Buoyancy for the back of a flooded underwater vehicle. It is bonded into the removable upper skin and lifts off with it. Heights z and offsets y (starboard positive) count from the hull axis, in mm.

- One shape for three places: one in a bay 56 long, two end to end in a bay 98 long.
- Below it: a cabin 201 across, on the axis.
- Above it: the skin's inside, at the tightest place an ellipse of half width 133 with its crown at z 186.
- It is bonded between pads whose faces stand at y ±108.05, from z 68 to 111. Nothing of it may hang below z 68.
- Two 12.7 square bars run through at y ±28.7, tops at z 120.3. Cables lie outside the starboard bar, out to y 50.
- Each gives at least 0.55 kg of lift in sea water, down to 30 m.
- 60 a year.

Lift that can't leak means closed-cell foam. PVC board of 80 kg/m³ crushes at about 14 bar, and 30 m is 3 bar. Routing suits it, so the float is a plain prism with one outline.

At 48 mm thick, one fits the 56 mm bay and two take 96 of the 98 mm. The outline follows the skin at the tightest station with 1.5 mm to spare, so it also enters the roomier ones. It clears the cabin by 3 mm and starts at z 69.

A channel 96 mm wide passes the bars, 3 mm above their tops. It is shifted 9 mm to starboard, where the cables are, and reaches y 57 there. Its 8.2 mm corners admit a 16 mm cutter. The feet are 216 mm apart outside, which leaves a glue line of 0.05 mm at each pad.

About 140 cm² × 4.8 cm is 0.67 l. At 1.025 − 0.08 kg/l that lifts 0.63 kg.

The part in FreeCAD (millimetres):

```python
"""Large float, laid flat: the solid's x is the offset y from the hull axis (starboard positive), its y is the height z, and its z runs aft from the front face. In the functions, x is the station along the hull and z the height."""

import math
import FreeCAD as App
import Part
from FreeCAD import Vector

INCH = 25.4
HULL_ROWS = [(250, 29, -56, 2, -27, 2, 2), (275, 37, -64, 19, -25, 2, 2), (295, 48, -74, 50, -20, 2, 2), (312, 60, -85, 88, -14, 2, 2),
             (330, 73, -98, 117, -8, 2, 2.1), (360, 93, -117, 149, -2, 2, 2.25), (400, 110, -130, 167, 0, 2.05, 2.4), (450, 119, -141, 179, 0, 2, 2.35),
             (520, 127, -151, 190, 0, 2, 2.3), (620, 135, -160, 199, 0, 2, 2.3), (720, 139, -165, 202, 0, 2, 2.3), (820, 140, -165, 200, 0, 2, 2.3),
             (920, 137, -161, 190, 0, 2, 2.3), (1020, 127, -152, 171, 0, 1.95, 2.25), (1100, 113, -143, 153, 0, 1.9, 2.2), (1175, 96, -134, 137, 0, 1.8, 2.15)]
WING_Z = -34
WALL = 3.5
SPLIT_Z = 68
SEAT_Z = 76
RAIL, RAIL_Y = INCH / 2, 28.7
BEAM_HEIGHT = 1.125 * INCH
CASE_NOSE = 45  # from a drive's axis to its mounting face
RAIL_Z = CASE_NOSE - WING_Z + BEAM_HEIGHT  # inner faces of the rails
RAIL_OUT = RAIL_Z + RAIL
FLOAT_T = 48
FLOAT_GAP = 1.5
FLOAT_CORNER = 8.2
TUBE_D = 201


def between(rows, x):
    """The row at x, on smooth curves through the rows that never overshoot them."""
    k = max(0, min(len(rows) - 2, sum(r[0] <= x for r in rows) - 1))
    rates = [[(v - u) / (b[0] - a[0]) for u, v in zip(a, b)] for a, b in zip(rows, rows[1:])]
    slopes = [rates[0], *([2 * p * q / (p + q) if p * q > 0 else 0 for p, q in zip(a, b)] for a, b in zip(rates, rates[1:])), rates[-1]]
    h = rows[k + 1][0] - rows[k][0]
    t = (x - rows[k][0]) / h
    return [(1 + 2 * t) * (1 - t) ** 2 * a + t * (1 - t) ** 2 * h * p + t * t * (3 - 2 * t) * b + t * t * (t - 1) * h * q
            for a, b, p, q in zip(rows[k], rows[k + 1], slopes[k], slopes[k + 1])]


def inset(rows, x, wall=0):
    """The row at x of the surface that lies a wall's thickness inside."""
    row, ahead, behind = (between(rows, x + d) for d in (0, -4, 4))
    for i, way in ((1, -1), (2, 1), (3, -1)):
        row[i] += way * wall * math.hypot(1, (behind[i] - ahead[i]) / 8)
    return row


def flank(rows, x, z, wall=0):
    """Half width at a station and height."""
    _, half, keel, back, mid, above, below = inset(rows, x, wall)
    reach, n = (back - mid, above) if z > mid else (mid - keel, below)
    return half * max(0, 1 - (abs(z - mid) / reach) ** n) ** (1 / n)


def rib(half, keel, back, mid, above, below):
    """One egg-shaped section, laid flat."""
    points = []
    for k in range(24):
        s, c = math.sin(k * math.pi / 12), -math.cos(k * math.pi / 12)
        reach, n = (back - mid, above) if c > 0 else (mid - keel, below)
        r = (abs(s) ** n + abs(c) ** n) ** (-1 / n)
        points.append(Vector(half * r * s, mid + reach * r * c, 0))
    curve = Part.BSplineCurve()
    curve.interpolate(Points=points, PeriodicFlag=True, Parameters=[float(k) for k in range(25)])
    return Part.Wire([curve.toShape()])


def inside(rows, x, wall):
    """The section at x that lies a wall's thickness inside the skin, laid flat."""
    return Part.Face(rib(*inset(rows, x, wall)[1:]))


BACK_FLOATS = {"Large float": [762, 823, 871], "Medium float": [490, 586, 919], "Small float": [981], "Bridge float": [1029]}  # front faces; they lift off with the upper fairing


def float_width(starts):
    return math.floor(min(flank(HULL_ROWS, x + d, SEAT_Z) for x in starts for d in (0, FLOAT_T))) - 17


name = "Large float"

starts = BACK_FLOATS[name]
narrowest = min((x + d for x in starts for d in (0, FLOAT_T)), key=lambda x: flank(HULL_ROWS, x, RAIL_OUT + 40))
half_width = float_width(starts)

foam = inside(HULL_ROWS, narrowest, WALL + FLOAT_GAP).extrude(Vector(0, 0, FLOAT_T))
foam = foam.common(Part.makeBox(2 * half_width, 200, FLOAT_T, Vector(-half_width, SPLIT_Z + 1, 0)))
foam = foam.cut(Part.makeCylinder(TUBE_D / 2 + 3, FLOAT_T))

slot_width, slot_height = 2 * RAIL_Y + RAIL + 26, 2 * RAIL_OUT + 6
slot = Part.makeBox(slot_width, slot_height, FLOAT_T, Vector(9 - slot_width / 2, -slot_height / 2, 0))
slot = slot.makeFillet(FLOAT_CORNER, [e for e in slot.Edges if e.BoundBox.ZLength > FLOAT_T / 2])
foam = foam.cut(slot)

result = foam
Part.show(result)
```
